Under the 1.2 mm roof skin of an aircraft's tail boom, 290 mm from the centre plane, this part keeps the skin from buckling between a frame face at x = 6,601.5 mm and another at x = 8,110 (aft of the nose). It passes through a frame at x = 7,300 in a slot 3.3 mm wide that reaches 34 mm below the skin's outer surface, and clears a 1.2 mm band bonded under the skin as far as x = 6,645; its next neighbour stands 110 mm from the centre plane. A hard landing on the tail wheel bends the boom by about 90 kN m at the front end, with the roof in compression, and 24 are needed a year, one for each side of 12 aircraft.

Thin skin in compression needs something deep standing on it at close spacing. With this strip at 290 mm and its neighbour at 110 mm, the panel between is 180 mm wide and buckles at about 3.6 × 70,000 × (1.2/180)² = 11 MPa. The landing case goes higher than that, so the strips must carry on after the skin has wrinkled; this needs a test.

A flat strip of 3 mm 6061-T6, 30 mm deep, fits the slot with 0.15 mm a side for adhesive. It is cut by laser with its upper edge on the roof's own curve, so nothing has to be bent.

Over the first 46 mm the upper edge steps down 1.65 mm to clear the band. Both ends stop 0.15 mm short of the frames, for a length of about 1,508 mm. One shape serves both sides.

CAD program (build123d, mm):

```python
"""Roof stiffener b, drawn lying flat: x runs aft from the nose and y up from the ground. Its thickness runs from z = 0 to 3; in the aircraft its middle stands 290 from the centre plane."""

import functools
import math
from build123d import *

BOND, THIN_BOND = 0.15, 0.05  # bond lines: between parallel faces, and at the strip's outboard upper corner, where the sloping roof comes nearest
SKIN = 1.2
FUSELAGE = [(150, 185, 800, 1110, 915, 2.3, 2.3), (300, 290, 740, 1265, 945, 2.3, 2.6), (600, 440, 680, 1530, 1010, 2.3, 3), (1150, 630, 642, 1880, 1110, 2.4, 3.5),
            (1700, 760, 632, 2105, 1195, 2.6, 3.9), (2250, 845, 630, 2225, 1265, 2.7, 4.1), (2900, 880, 630, 2275, 1300, 2.8, 4.2), (6600, 880, 630, 2275, 1300, 2.8, 4.2),
            (7300, 870, 635, 2240, 1320, 2.8, 4.1), (7700, 850, 670, 2205, 1355, 2.8, 4), (8400, 785, 795, 2140, 1450, 2.8, 3.7), (9700, 615, 1045, 2010, 1630, 2.7, 3.1),
            (10600, 470, 1225, 1895, 1630, 2.6, 2.8), (11250, 345, 1380, 1835, 1630, 2.4, 2.5), (11550, 255, 1470, 1800, 1630, 2.3, 2.3)]
BOOM_X = 6600
FRAME_T = 3
BAND = 90  # the width of the straps under the joints between nose, cabin, boom and cone
TAIL_GEAR_FRAME_X = 8110
STIFFENER_T, STIFFENER_DEPTH = 3, 30
ROOF_STIFFENERS_Y = (110, 290)


def sin(a):
    return math.sin(math.radians(a))


def cos(a):
    return math.cos(math.radians(a))


def between(a, b, steps):
    return [a + (b - a) * k / steps for k in range(steps + 1)]


def faired(rows, x):
    """The columns of rows at x, on a smooth curve that never overshoots them."""
    k = max(0, min(len(rows) - 2, sum(r[0] <= x for r in rows) - 1))
    rate = lambda i, c: (rows[i + 1][c] - rows[i][c]) / (rows[i + 1][0] - rows[i][0])

    def slope(i, c):
        p, q = rate(max(i - 1, 0), c), rate(min(i, len(rows) - 2), c)
        return 2 * p * q / (p + q) if p * q > 0 else 0

    h = rows[k + 1][0] - rows[k][0]
    t = (x - rows[k][0]) / h
    return [(1 + 2 * t) * (1 - t) ** 2 * rows[k][c] + t * (1 - t) ** 2 * h * slope(k, c) + t * t * (3 - 2 * t) * rows[k + 1][c] + t * t * (t - 1) * h * slope(k + 1, c) for c in range(1, len(rows[0]))]


def solve(f, value, a, b):
    """Where f, which only rises or only falls from a to b, has this value."""
    rises = f(b) > f(a)
    for _ in range(36):
        a, b = ((a + b) / 2, b) if (f((a + b) / 2) < value) == rises else (a, (a + b) / 2)
    return (a + b) / 2


def corner(before, at, after):
    """Where a rounded corner's arc begins, passes and ends, and its turn in degrees, left positive."""
    a, p, b = (Vector(*q[:2]) for q in (before, at, after))
    into, out = (p - a).normalized(), (b - p).normalized()
    turn, r = math.atan2(into.cross(out).Z, into.dot(out)), at[2] if len(at) > 2 else 0
    reach = r * abs(math.tan(turn / 2))
    crown = p + (out - into).normalized() * r * (1 / math.cos(turn / 2) - 1) if reach else p
    return p - into * reach, crown, p + out * reach, math.degrees(turn)


def path(corners, closed=False):
    """Lines and arcs through corners."""
    count, ends = len(corners), [Vector(*corners[k][:2]) for k in (0, -1)]
    bends = [corner(corners[k - 1], corners[k], corners[(k + 1) % count]) for k in (range(count) if closed else range(1, count - 1))]
    here, edges = bends[-1][2] if closed else ends[0], []
    for start, crown, end, _ in bends:
        edges += [Edge.make_line(here, start)] if (start - here).length > 1e-4 else []
        edges += [Edge.make_three_point_arc(start, crown, end)] if (end - start).length > 1e-4 else []
        here = end
    return edges if closed else edges + [Edge.make_line(here, ends[1])]


def face_of(edges):
    face = Face(Wire(edges))
    return face if face.normal_at().Z > 0 else -face


def outline(corners):
    return face_of(path(corners, closed=True))


def plate(shape, thickness, cuts=()):
    """A flat piece: a sketch less its cut-outs, from z = 0 up."""
    with BuildPart() as piece:
        with BuildSketch():
            add(shape)
            if cuts:
                add(list(cuts), mode=Mode.SUBTRACT)
        extrude(amount=thickness, dir=(0, 0, 1))
    return piece.part


def oval(half, high, fullness, angle):
    r = (abs(cos(angle)) ** fullness + abs(sin(angle)) ** fullness) ** (-1 / fullness)
    return half * r * cos(angle), high * r * sin(angle)


def inside(surface, depth):
    """The surface that lies depth under this one."""
    def under(x, u):
        (y, z), (y0, z0), (y1, z1), (ya, za), (yb, zb) = (surface(x + dx, u + du) for dx, du in ((0, 0), (0, -1e-3), (0, 1e-3), (-0.5, 0), (0.5, 0)))
        run = math.hypot(y1 - y0, z1 - z0)
        ny, nz = (z0 - z1) / run, (y1 - y0) / run
        step = depth * math.hypot(1, (yb - ya) * ny + (zb - za) * nz)
        return y + ny * step, z + nz * step
    return under if depth else surface


def curve(point, u0, u1, arcs):
    """A smooth run of edges along point(u)."""
    us, e = between(u0, u1, arcs), (u1 - u0) / arcs / 300
    knots = [(Vector(*point(u)), (Vector(*point(u + e)) - Vector(*point(u - e))) * 50) for u in us]
    return [Edge.make_bezier(a, a + da, b - db, b) for (a, da), (b, db) in zip(knots, knots[1:])]


@functools.cache
def fuselage_sizes(x):
    return faired(FUSELAGE, x)


def fuselage(x, u):
    half, keel, crown, mid, above, below = fuselage_sizes(x)
    y, z = oval(half, crown - mid, above, u) if sin(u) > 0 else oval(half, mid - keel, below, u)
    return y, mid + z


def at_height(point, z, u0, u1):
    return solve(lambda u: point(u)[1], z, u0, u1)


def at_breadth(point, y, u0, u1):
    return solve(lambda u: point(u)[0], y, u0, u1)


UNDER_BAND = BOND + SKIN


def on_skin_at(x, z=None, y=None, roof=False, depth=0):
    """The point of the right side at a height, or of the belly or the roof at a breadth."""
    point = lambda u: inside(fuselage, depth)(x, u)
    return point(at_height(point, z, -90, 90) if y is None else at_breadth(point, y, *((10, 100) if roof else (-100, -10))))


def stiffener(edge, start, end, band=(False, False), steps=12):
    """A strip whose outer edge is edge(t), with the skin above it; it steps down over a band at its start or its end."""
    clear, step = BAND / 2 + 1, UNDER_BAND + 0.3
    a, b = start + clear * band[0], end - clear * band[1]
    inner = lambda t: (t, edge(t) - STIFFENER_DEPTH)
    lead, tail = ([(t, edge(t) - step) for t in ends] * over for ends, over in zip(((start, a), (b, end)), band))
    if steps == 1:
        return plate(outline([*lead, (a, edge(a)), (b, edge(b)), *tail, inner(end), inner(start)]), STIFFENER_T)
    outer, back = curve(lambda t: (t, edge(t)), a, b, steps), curve(inner, end, start, steps // 2)
    return plate(face_of([*outer, *path([(b, edge(b)), *tail, inner(end)]), *back, *path([inner(start), *lead, (a, edge(a))])]), STIFFENER_T)


BOOM_START = BOOM_X + FRAME_T / 2 + BOND
k = 1

result = stiffener(lambda x: on_skin_at(x, y=ROOF_STIFFENERS_Y[k] + STIFFENER_T / 2, roof=True, depth=SKIN + THIN_BOND)[1], BOOM_START, TAIL_GEAR_FRAME_X - BOND, (True, False))
```
